This shaft carries the last gear of a 12 V gear motor and, outside, the customer's hub. Positions run along its axis from the front end of the front bush.

- Hub: 6 mm bore and a set screw. It needs 14 mm of free shaft and a flat 12 mm long, 5.4 mm across.
- Front bush: 6.00 mm bore, 0 to 12 mm back.
- Rear bush: 2.00 mm bore, starting 22.4 mm back; up to 0.04 mm out of line.
- Gear: 6.00 mm bore, 17.5 to 21 mm back, bringing 90 mN m at stall. Its tooth force then adds 7.8 N at the rear bush.
- Spacer: 6.1 mm bore, between gear and front bush.
- Retaining ring: for a 5 mm groove, 0.7 mm thick; it stops inward movement at the front bush.
- Load: 10 N sideways, 9.5 mm in front; 5 N endways.
- 960 rpm, both directions, indoors.
- 200,000 a year.

The rear bush has only a 2 mm bore, so the shaft necks from 6 mm to a 1.93 mm journal, 4 mm long. I turn it from C45 bar, mill the flat and grind the running surfaces.

The journal is the weak point. The side load puts 10 × 15.5 / 18.2 = 8.5 N on it and the gear 7.8 N more. At the shoulder that is 16.3 × 2.2 / 0.71 = 51 MPa, little for C45. Its 0.07 mm of play lets it accept bushes slightly out of line.

The body is 5.97 mm, 0.03 mm free in the front bush. A knurl 6.02 mm across grips the gear, which goes on from the journal end over a chamfer. The shoulder stays 0.4 mm off the rear bush, so the retaining ring takes inward thrust.

The ring's groove sees 95 N mm / 12.3 mm³ = 8 MPa. In front of the bush 15.5 mm is free, 14.75 mm of it past the groove.

The model, in build123d:

```python
"""Output shaft. Z runs along its axis toward the hub; the front end of the front bush lies at Z = 33."""

from build123d import *

RUN = 0.03
BOSS_Z = 21
BUSH_L = 12
SHAFT_D, SHAFT_FREE, SHAFT_CHAMFER, FLAT_L, FLAT_ACROSS = 6, 15.5, 0.5, 12, 5.4
KNURL_D, JOURNAL_L, JOURNAL_BORE, JOURNAL_PLAY = 6.02, 4, 2, 0.07
JOURNAL_D = JOURNAL_BORE - JOURNAL_PLAY
GROOVE_D, GROOVE_W = 5, 0.75  # the groove of DIN 6799 size 5, which crescent rings share
CLIP_D = 6.8
BASE_T = 2
LONG_SPACER = 6.5
WHEEL_W = 2.5
CLUSTER_L = 7
OUTPUT_W = 3.5
BEARING_CHAMFER = 0.3
SECOND_Z = BASE_T + LONG_SPACER
SHOULDER_Z = SECOND_Z + WHEEL_W
OUTPUT_Z = SECOND_Z + CLUSTER_L - OUTPUT_W
COLLAR_Z = OUTPUT_Z + OUTPUT_W
GROOVE_Z = BOSS_Z + BUSH_L
TIP_Z = GROOVE_Z + SHAFT_FREE
UP = (Align.CENTER, Align.CENTER, Align.MIN)
DOWN = (Align.CENTER, Align.CENTER, Align.MAX)


def ring(outside, bore, length, edge=0):
    with BuildPart() as part:
        Cylinder(outside / 2, length, align=UP)
        if edge:
            chamfer(part.edges().filter_by(GeomType.CIRCLE), edge)
        Hole(bore / 2)
    return part.part


radius = (SHAFT_D - RUN) / 2
with BuildPart() as shaft:
    with Locations((0, 0, SHOULDER_Z)):
        Cylinder(JOURNAL_D / 2, JOURNAL_L, align=DOWN)
        Cylinder(KNURL_D / 2, COLLAR_Z - SHOULDER_Z, align=UP)  # knurled for the output gear
        Cylinder(radius, TIP_Z - SHOULDER_Z, align=UP)
    rims = shaft.edges().filter_by(GeomType.CIRCLE).group_by(Axis.Z)
    chamfer(rims[-1], SHAFT_CHAMFER)
    chamfer([rims[0][0], rims[1].sort_by(SortBy.RADIUS)[-1]], BEARING_CHAMFER)
    with Locations((0, 0, GROOVE_Z)):
        add(ring(CLIP_D, GROOVE_D, GROOVE_W), mode=Mode.SUBTRACT)
    with Locations((FLAT_ACROSS - radius, 0, TIP_Z)):
        Box(SHAFT_D, SHAFT_D, FLAT_L, align=(Align.MIN, Align.CENTER, Align.MAX), mode=Mode.SUBTRACT)

result = shaft.part
```
